Each driven wheel of a robotic mower needs a stub axle. Distances are outward from the drive box's side wall. Two 6001 bearings (12 mm bore, 8 mm wide) sit at 6 to 14 and 30 to 38. Between them a gear with a 15 mm bore and two flats 12.6 mm apart fills 14 to 25. A shaft seal for 12 mm lies at 40 to 47 and goes on last, from outside. The wheel's steel driver has an 11 mm bore with flats 9 mm apart, from 50 to 72; the wheel's face is at 75, and an M5 x 12 screw with a 1.5 mm washer holds it. Peak torque is 7 N m. The wheel's load, 56 N and five times that in bumps, acts at 59. The outer end is wet with grass juice. That makes 40,000 axles a year.

Wet grass reaches the outer end and a seal runs on it, so the axle is stainless. 303 is chosen because it turns freely, and nearly all the work is turning.

The diameters step so that everything slides on from an end. A 17 mm collar from 25 to 30 parts the gear from the outer bearing. Inward of it come the 15 mm gear seat and a 12 mm bearing seat. Outward come the other 12 mm seat, an 11.9 mm track for the seal, and an 11 mm stub. The outer bearing passes the track without scoring it, and the seal's lip passes the stub's flats unhurt.

Milled flats carry the torque at both places. At 7 N m the wheel's flats see about 48 MPa at their edges. In a bump, 280 N at 25 mm from the bearing's middle gives 7,000 / 170 = 41 MPa.

Both bearing seats and the track are ground in one holding, so they run true to each other. The end is tapped M5, 13 mm deep.

The model, in CadQuery:

```python
"""Axle. Runs in two 6001 bearings; flats drive gear and wheel, and its end is tapped M5."""

import cadquery as cq

BEARING_Z = (6, 30)
BEARING_W = 8
GEAR_Z, GEAR_W = 15, 10
AXLE_D, AXLE_END, AXLE_FLATS, AXLE_FLAT_FROM, GEAR_SEAT_D, GEAR_FLATS, COLLAR_D = 12, 75, 9, 50, 15, 12.6, 17
TRACK_D, TRACK_FROM, STUB_D = 11.9, 38.5, 11  # the outer bearing passes the seal's track, and the seal's lip the flats
AXLE_DRILLED, AXLE_TAPPED = 18, 13


def turned(profile):
    """Revolves a profile of (r, z) about Z."""
    return cq.Workplane("XZ").polyline(profile).close().revolve(360, (0, 0, 0), (0, 1, 0))


def axle_profile():
    """(r, z) along the axle, from its inner end."""
    r, seat, collar, gear = AXLE_D / 2, GEAR_SEAT_D / 2, COLLAR_D / 2, BEARING_Z[0] + BEARING_W
    track, stub = TRACK_D / 2, STUB_D / 2
    return [(r - 0.6, BEARING_Z[0]), (r, BEARING_Z[0] + 0.6), (r, gear), (seat - 0.5, gear), (seat, gear + 0.5), (seat, GEAR_Z + GEAR_W), (collar, GEAR_Z + GEAR_W),
            (collar, BEARING_Z[1]), (r, BEARING_Z[1]), (r, TRACK_FROM - 0.3), (track, TRACK_FROM), (track, AXLE_FLAT_FROM - 1.5), (stub, AXLE_FLAT_FROM), (stub, AXLE_END - 0.5), (stub - 0.5, AXLE_END)]


axle = turned([(0, BEARING_Z[0]), *axle_profile(), (0, AXLE_END)])
for flats, z0, z1 in ((AXLE_FLATS, AXLE_FLAT_FROM, AXLE_END), (GEAR_FLATS, BEARING_Z[0] + BEARING_W, GEAR_Z + GEAR_W)):
    axle = axle.cut(
        cq.Workplane("XY", origin=(0, 0, z0))
        .pushPoints([(0, s * (flats / 2 + 2)) for s in (1, -1)])
        .rect(20, 4)
        .extrude(z1 - z0)
    )
tip, tapped = AXLE_END - AXLE_DRILLED, AXLE_END - AXLE_TAPPED
axle = axle.cut(turned([(0, tip), (2.1, tip + 1.26), (2.1, tapped), (2.5, tapped), (2.5, AXLE_END - 0.5), (3, AXLE_END), (0, AXLE_END)]))

result = axle
```
